- Job: keep rain and spray out of a drone's body where a round boom leaves it through a short tunnel.
- The boom is 28 mm in diameter. Its axis is the datum.
- The tunnel's roof is an arch of 17 mm radius about that axis. Its side walls run down from the arch and spread by 2 degrees each.
- The floor is a flat plate 18 mm below the axis.
- Roof and walls belong to a cover that is lowered from above after the boom is in place, and is lifted off for service.
- About 9 mm of the tunnel's length is free.
- Both ends of the boom are still bare when this part is fitted.
- The boom hardly moves in the tunnel, but it vibrates.
- Needed: 40,000 a year, four to a drone.

The gap is uneven, 3 mm over the boom and 4 mm under it, and the cover must close on it without force. Soft closed-cell foam suits that, and a flat piece can be cut from sheet with a steel-rule die.

The outline follows the tunnel but is 1.6 mm larger all round: an arch of 18.6 mm radius with legs that reach 19.6 mm below the axis. Closing the cover squeezes the foam over the boom from about 4.6 mm to 3 mm. The legs keep the tunnel's 2-degree spread, so the cover slides down over them instead of dragging them along.

The hole is 27.3 mm, so the seal is stretched by 0.7 mm and grips the boom. It needs no slit, which could leak, because it goes on over a bare end. At 8 mm thick it fits the free length.

CAD program (OpenSCAD, mm):

```openscad
// Boom seal, lying flat: the boom's axis is the z axis, and the tunnel's roof is toward +y.

$fn = 96;

BOOM_Z = 492;  // height of the boom's axis where it is clamped, inside the body; it rises about 1 mm from there to the tunnel
DRAFT = 1;
STRETCH = 0.7;
PLATE_T = 1.5;
CLAMP_H = 17;
LOWER_Z = BOOM_Z - CLAMP_H - PLATE_T;
WALL = 2;
COLLAR_R = 19;
COLLAR_Z = BOOM_Z + 1;
BOOM_SEAL_T = 8;
BOOM_SEAL_SQUEEZE = 1.6;
BOOM_D = 28;
eps = 0.01;

module bore(d, z0, z1) {
    translate([0, 0, z0 - eps])
        cylinder(d = d, h = z1 - z0 + 2 * eps);
}

// A round arch whose legs spread by the draft.
module arch(r, drop, lean = 2 * DRAFT) {
    foot = r / cos(lean) + drop * tan(lean);
    steps = $fn / 2;
    crown = [
        for (i = [0 : steps])
            let (a = lean + (180 - 2 * lean) * i / steps)
                [r * cos(a), r * sin(a)]
    ];
    polygon(concat(crown, [[-foot, -drop], [foot, -drop]]));
}

difference() {
    linear_extrude(BOOM_SEAL_T)
        arch(COLLAR_R - WALL + BOOM_SEAL_SQUEEZE, COLLAR_Z - LOWER_Z - PLATE_T + BOOM_SEAL_SQUEEZE);
    bore(BOOM_D - STRETCH, 0, BOOM_SEAL_T);
}
```
